Each side of a console's screen unit hangs on an arm that turns in a friction hinge. Positions are from the hinge axis with the screen shut: forwards and up are positive.

1. Hinge: a 9.85 mm journal, with a bronze washer 16 mm across on each side. The washers are 3 mm apart and press with 1,600 N.
2. Screen unit: 2.8 kg, held by M3 screws from outside at 35 and 140 mm forwards, 2 mm below the axis. Inside it there is room from 13 mm below to 9 mm above the axis.
3. Stop: a fixed 6 mm pin, centred 10.1 mm forwards and 11.5 mm below, must end the opening at 120 degrees. It is also there when the screen is shut.
4. Load at the stop: 40 N at the screen's edge, 280 mm out, plus the screen's weight; 6.6 N m for each arm.
5. 4,000 a year.

I cut the arm from 3 mm C45 plate by laser, drill it in a jig, harden it and nickel-plate it. The hard faces let the softer bronze washers do the wearing. The hub is 17 mm across, so it supports the whole washer, and its 10 mm bore runs free on the journal.

Forwards the arm is 15 mm high and 148 mm long, enough for both screws, which go into threads in the arm. Near the hub it narrows to 11 mm, because its lower edge must pass 1 mm over the stop pin when the screen is shut. There the 6.6 N m cause 109 MPa.

A lug 7 mm high points backwards. At 120 degrees its lower face meets the pin 15 mm from the axis with 440 N, which bends its root with about 117 MPa.

The model, in OpenSCAD:

```openscad
// Hinge arm, as with the screen shut. The origin is on the hinge axis, halfway
// through the plate; Y points backwards, so forwards is -Y, and Z points up.

$fn = 96;

T_LEAF = 3;
LID_FACE = 18;
LID_TOP = 42;
LID_MID = (LID_FACE + LID_TOP) / 2;
LID_SCREW_Y = [27, 139, 244];
AXIS_Y = 279;
AXIS_Z = 32;
HUB_R = 8.5;
ARM_L = 148;
ARM_EDGES = [-11.5, 3.5];
ARM_NECK = 14;
ARM_FILLET = 3;
LUG = [17, 7];
BORE = 10;
SCREW_R = 1.5;

low = ARM_EDGES[0];
high = ARM_EDGES[1];

// The profiles are drawn with Y to the right and Z up.
module arm() {
    front = -ARM_L + ARM_FILLET;
    polygon([
        [0, high], [front, high], [front, low],
        [-ARM_NECK - 4, low], [-ARM_NECK, 1 - HUB_R], [0, 1 - HUB_R]
    ]);
    // rounded front end
    hull()
        for (z = [low + ARM_FILLET, high - ARM_FILLET])
            translate([front, z]) circle(r = ARM_FILLET);
}

module hub() {
    circle(r = HUB_R);
}

module lug() {
    square(LUG);  // meets the stop pin
}

module holes() {
    circle(d = BORE);
    for (i = [1 : len(LID_SCREW_Y) - 1])
        translate([LID_SCREW_Y[i] - AXIS_Y, LID_MID - AXIS_Z])
            circle(r = SCREW_R);
}

rotate([90, 0, 90])
    linear_extrude(height = T_LEAF, center = true)
        difference() {
            union() {
                arm();
                hub();
                lug();
            }
            holes();
        }
```
